- Movable thumb of a toy robot's right hand; a child sets it and it stays.
- Datum: the pivot, a fixed 2 mm steel pin running from the back of the hand to the front.
- The hand leaves an 11 mm wide space along the pin, between two flat faces.
- A rubber ring with 2 mm bore and 1.5 mm cord lies round the pin against the rear face. It provides the friction.
- Travel: 15° one way and 40° the other from the closed position.
- When closed, the tip may reach 17 mm below the pivot before it meets the fingers.
- It carries nothing, but small hands will pull on it.
- Indoors; visible, so no open side toward the front. 100,000 a year.

The thumb only has to look right, turn and stay put. It is white ABS, 10.75 mm thick in the 11 mm space, with a bent outline that ends 16.5 mm below the pivot. The front edges are rounded by 1.6 mm.

At that thickness a solid thumb would show sink marks. I core it from behind, leaving walls of 1.5 mm and a front of about 2 mm. The part round the pivot stays solid, because that is where a pull on the tip arrives.

The pivot hole is 2.4 mm at the back and tapers to about 2.2 mm at the front, so the core pin draws and the thumb still turns freely. Friction comes from the ring alone. Its seat, 5.35 mm wide, is sunk 1.06 mm into the thumb's back. The ring presses the thumb lightly forward against the hand's front face, which takes out the rattle as well and leaves 0.25 mm behind the thumb. The 1.5 mm cord thus has 1.31 mm and is squeezed by 13 %.

The model, in build123d:

```python
"""Right thumb, built as the left one and mirrored at the end.

The origin is at the wrist, in the plane of the hand's rear face; the front is toward -y and z is up.
The pivot runs along y, at x = 9 (-9 before mirroring) and z = -8.5.
"""

import math
from build123d import *

def tan(degrees):
    return math.tan(math.radians(degrees))


def rect(u0, u1, v0, v1, r=0):
    (u0, u1), (v0, v1) = sorted((u0, u1)), sorted((v0, v1))
    return [(u0, v0, r), (u1, v0, r), (u1, v1, r), (u0, v1, r)]


RIB_DRAFT = 0.6
THUMB = [(-5.3, -4.9, 3.2), (-12, -4.9, 3.2), (-22.5, -14, 4), (-18, -25, 3), (-10.5, -24.5, 2.4), (-11, -19, 2), (-14.3, -15.5, 1), (-11, -12.1, 1), (-5.3, -12.1, 3.2)]
THUMB_PIVOT, THUMB_W = (-9, -8.5), 11
THUMB_RING_SEAT = 1.26
FRONT = Plane.XZ                                     # across x, z; height -y


def inset(corners, by):
    """An outline of corners (u, v, radius), anticlockwise, moved inward."""
    out = []
    for a, b, c in zip(corners[-1:] + corners, corners, corners[1:] + corners):
        p, q = (Vector(b[:2]) - Vector(a[:2])).normalized(), (Vector(c[:2]) - Vector(b[:2])).normalized()
        moved = Vector(b[:2]) + Vector(-p.Y - q.Y, p.X + q.X) * (by / (1 + p.dot(q)))
        out.append((moved.X, moved.Y, b[2] and max(b[2] - math.copysign(1, p.cross(q).Z) * by, 0.2)))
    return out


def outline(corners, height=0):
    """The closed wire through corners (u, v, radius)."""
    ends, edges = [], []
    for a, b, c in zip(corners[-1:] + corners, corners, corners[1:] + corners):
        at = Vector(*b[:2], height)
        p, q = (Vector(*a[:2], height) - at).normalized(), (Vector(*c[:2], height) - at).normalized()
        half = math.acos(p.dot(q)) / 2
        ends.append((at + p * (b[2] / math.tan(half)), at + (p + q).normalized() * (b[2] / math.sin(half) - b[2]), at + q * (b[2] / math.tan(half))))
    for corner, arc, following in zip(corners, ends, ends[1:] + ends):
        if corner[2]:
            edges.append(Edge.make_three_point_arc(*arc))
        edges.append(Edge.make_line(arc[2], following[0]))
    return Wire(edges)


def slab(plane, corners, h0, h1, draft=1.0, edge=0):
    """An outline, true to size at height h0, drawn to h1 while it leans in by the draft; the far edge may be rounded."""
    if draft:
        solid = Solid.make_loft([outline(corners, h0), outline(inset(corners, abs(h1 - h0) * tan(draft)), h1)], ruled=True)
    else:
        solid = Solid.extrude(Face(outline(corners, h0)), (0, 0, h1 - h0))
    if edge:
        solid = solid.fillet(edge, solid.edges().filter_by_position(Axis.Z, h1 - 0.01, h1 + 0.01))
    return plane * solid


def turned(plane, at, profile):
    """A solid of revolution from corners (radius, height[, rounding]) about the plane's normal through at."""
    face = Face(Plane.XZ * outline([(*p, 0)[:3] for p in profile]))
    return plane * Pos(*at) * Rot(0, 0, 37) * Solid.revolve(face, 360, Axis.Z)


def peg(plane, at, d, h0, h1, draft=1.0, edge=0):
    """A round post of diameter d at h0 that leans in toward h1."""
    return turned(plane, at, [(0, h0), (d / 2, h0), (d / 2 - abs(h1 - h0) * tan(draft), h1, edge), (0, h1)])


def pin_hole(plane, at, d, h0, h1):
    """A cored hole of diameter d at its mouth, h0."""
    return peg(plane, at, d, h0, h1, RIB_DRAFT)


def cut(*solids):
    add(list(solids), mode=Mode.SUBTRACT)


def hollow(room, *standing):
    """Takes out the room, but for the bosses and ribs that stand in it."""
    add((room.cut(*standing) if standing else room).solids(), mode=Mode.SUBTRACT)


def make_left_thumb():
    with BuildPart() as thumb:
        add(slab(FRONT, THUMB, 0.2, THUMB_W - 0.05, 1, 1.6))
        hollow(slab(FRONT, inset(THUMB, 1.5), 0, THUMB_W - 2, 1), slab(FRONT, rect(-12.5, 0, -13, 0), 0.2, 12, -1))
        cut(pin_hole(FRONT, THUMB_PIVOT, 2.4, 0, THUMB_W), pin_hole(FRONT, THUMB_PIVOT, 5.35, 0, THUMB_RING_SEAT))  # pivot, and seat of its friction ring
    return thumb.part


piece = make_left_thumb()

with BuildPart() as other_hand:
    add(piece)
    mirror(about=Plane.YZ, mode=Mode.REPLACE)

result = other_hand.part
```
